End cover for a small optical-sensor cap. It keeps haze and room light off the lamp and hides the screws that hold the motor together. Datum: the cap's rear face, z outward.

- Cap: Ø16.96, with a central pocket Ø8, 2.2 deep, its mouth chamfered 0.3.
- In the pocket: the lamp's body comes up to z = −0.9, and its two leads to z = −0.65 at the pocket's edge, where they leave by a groove in the cap.
- Three sunk screw heads, in Ø2.6 holes on radius 6.8 at 80°, 200° and 320°, must be covered.
- Held by three M1.6 x 3 screws, heads Ø2.4, on radius 6.8 at 30°, 150° and 270°. The threads in the cap are 2.9 deep.
- It mustn't stand out past the cap's edge, and has no load but its screws.
- It comes off for repair, so it should find its own centre.
- 6,000 a year.

An opaque disc with no load is a job for a cheap moulding: black PA6, gated at the rim, in a small flat mould.

The disc is 16.6 mm across and 0.8 mm thick. A 3 mm screw then goes 2.2 mm into the cap, short of the thread's end, so it clamps. The outer edge has a 0.15 mm chamfer.

A disc as wide as the cap could stand out past the cap's edge: by 0.1 mm, which is its play on the screws, and by the stub of the gate on top of that. At 16.6 mm the disc lies 0.18 mm inside the edge, and 0.08 mm with the play all to one side. The gate has a flat at 115°, 7.8 mm from the axis, where a stub of up to 0.5 mm stays within the disc's round. The disc still covers the sunk holes, which reach out to 8.1 mm.

A round pilot underneath, 7.8 mm at its root and 0.4 mm high, drops into the pocket and centres the cover while the screws go in. Its last 0.1 mm reaches past the pocket's chamfer, with 0.13 mm of play all round. Its side slopes 5 degrees, which helps it enter and leave the mould. It stops 0.5 mm above the lamp and 0.25 mm above the leads.

The three holes are 1.8 mm, with 0.6 mm of plastic to the rim. Between them the disc is closed and covers the sunk screws. The ejectors push on the outer face, leaving three round marks 0.15 mm deep; the face that seats on the cap stays flat.

CAD program (FreeCAD, mm):

```python
"""Cover. A disc with a flat for its gate, a pilot for the cap's pocket, and three ejector marks outside."""

import math
import FreeCAD as App
import Part
from FreeCAD import Vector

COVER_D = 16.6  # 0.18 inside the cap's edge all round, for the play on the screws
COVER_FLAT, COVER_FLAT_ANGLE = 7.8, 115  # from the axis: a gate stub of 0.5 stays within the disc's round
BREAK = 0.1
M16_CLEAR = 1.8
POCKET_D = 8
COVER_T, COVER_EDGE, COVER_SCREW_R, COVER_SCREW_ANGLE = 0.8, 0.15, 6.8, 30
MARK_D, MARK_DEPTH, MARK_R, MARK_ANGLE = 2, 0.15, 6, 80
PILOT_H = 0.4
PILOT_DRAFT = 5


def polar(radius, angle):
    return radius * math.cos(math.radians(angle)), radius * math.sin(math.radians(angle))


def circle_of(radius, angle, count):
    return [polar(radius, angle + k * 360 / count) for k in range(count)]


COVER_SCREWS = circle_of(COVER_SCREW_R, COVER_SCREW_ANGLE, 3)

cover = Part.makeCylinder(COVER_D / 2, COVER_T)
top_edges = [e for e in cover.Edges if e.BoundBox.ZMin > COVER_T - 0.01]
cover = cover.makeChamfer(COVER_EDGE, top_edges)

flat = Part.makeBox(COVER_D, COVER_D, COVER_T + 2, Vector(COVER_FLAT, -COVER_D / 2, -1))
cover = cover.cut(flat.rotated(Vector(0, 0, 0), Vector(0, 0, 1), COVER_FLAT_ANGLE))

pilot_r = POCKET_D / 2 - BREAK
pilot_end_r = pilot_r - PILOT_H * math.tan(math.radians(PILOT_DRAFT))
pilot = Part.makeCone(pilot_end_r, pilot_r, PILOT_H, Vector(0, 0, -PILOT_H))
cover = cover.fuse(pilot).removeSplitter()

holes = [Part.makeCylinder(M16_CLEAR / 2, COVER_T + 2, Vector(x, y, -1)) for x, y in COVER_SCREWS]
marks = [
    Part.makeCylinder(MARK_D / 2, MARK_DEPTH + 1, Vector(x, y, COVER_T - MARK_DEPTH))
    for x, y in circle_of(MARK_R, MARK_ANGLE, 3)
]
cover = cover.cut(holes + marks)

result = cover
Part.show(result)
```
